A handbrake's pawl rocks by up to 16° on this pin, which ties the two cheeks of the lever's fork together at that point.

Measured from the fork's middle plane, z = 0:
- Cheeks from 9.525 to 12.185 mm on each side. Hole 8.1 mm in the -z cheek, 6.6 mm in the +z cheek.
- The fork is folded sheet; its width varies by about 0.6 mm in all.
- The pawl, with an 8.2 mm bore, sits at the middle between two loose sleeves. It must stay free to rock after the pin is fixed.
- The pin enters from the -z side and must not come out or turn loose in ten years.

The pawl loads it with 1.8 kN across its middle. Damp cab with some road salt. Quantity: 120,000 a year.

As a beam between cheek centres 21.7 mm apart, the pin sees 1,800 x 21.7 / 4 = 9.8 Nm. An 8 mm body has 50 mm³ of section modulus, so that is 195 MPa. 23MnB4 bolt steel, cold headed and left unhardened, carries it and is still soft enough to rivet. Zinc plating keeps rust off.

The body steps down to a 6.5 mm tail at z = 9.525. This shoulder seats on the +z cheek, and the tail is set over outside it to a 9.5 mm head, 1.6 mm high. Riveting therefore clamps one cheek only and cannot squeeze the fork onto the pawl.

The 13 mm head at the other end stands 0.5 mm clear of its cheek. With the fork's width varying by 0.3 mm either way, shoulder and head never seat together.

The model, in OpenSCAD:

```openscad
// Pawl pin.

$fn = 96;

TUBE_D = 19.05;
ARM_T = 2.66;
GAP = TUBE_D / 2; // from the middle to each cheek
CHEEK_Z = GAP + ARM_T;
PAWL_PIN = [8, 6.5, 13, 9.5];
PIN_HEAD = 2.6;
PIN_SET = 1.6;
PIN_RELIEF = 0.5; // under the head, so that the shoulder seats whatever the fork's width
HEAD_Z = -CHEEK_Z - PIN_RELIEF;

// A shoulder pin: the near cheek is riveted tight on its shoulder; the far cheek rides on its body, clear of the head.
body = PAWL_PIN[0];
tail = PAWL_PIN[1];
head = PAWL_PIN[2];
closed = PAWL_PIN[3];

head_r = 1;
body_r = 0.3;
closed_r = 1;

bottom = HEAD_Z - PIN_HEAD;
top = CHEEK_Z + PIN_SET;

// A quarter circle of radius r about c, counterclockwise from the angle start.
function arc(c, r, start) =
    let (n = $fn / 4)
    [for (i = [0:n]) c + r * [cos(start + 90 * i / n), sin(start + 90 * i / n)]];

rotate_extrude()
    polygon(concat(
        [[0, bottom]],
        arc([head / 2 - head_r, bottom + head_r], head_r, -90),
        [[head / 2, HEAD_Z], [body / 2, HEAD_Z]],
        arc([body / 2 - body_r, GAP - body_r], body_r, 0),
        [[tail / 2, GAP], [tail / 2, CHEEK_Z], [closed / 2, CHEEK_Z]],
        arc([closed / 2 - closed_r, top - closed_r], closed_r, 0),
        [[0, top]]
    ));
```
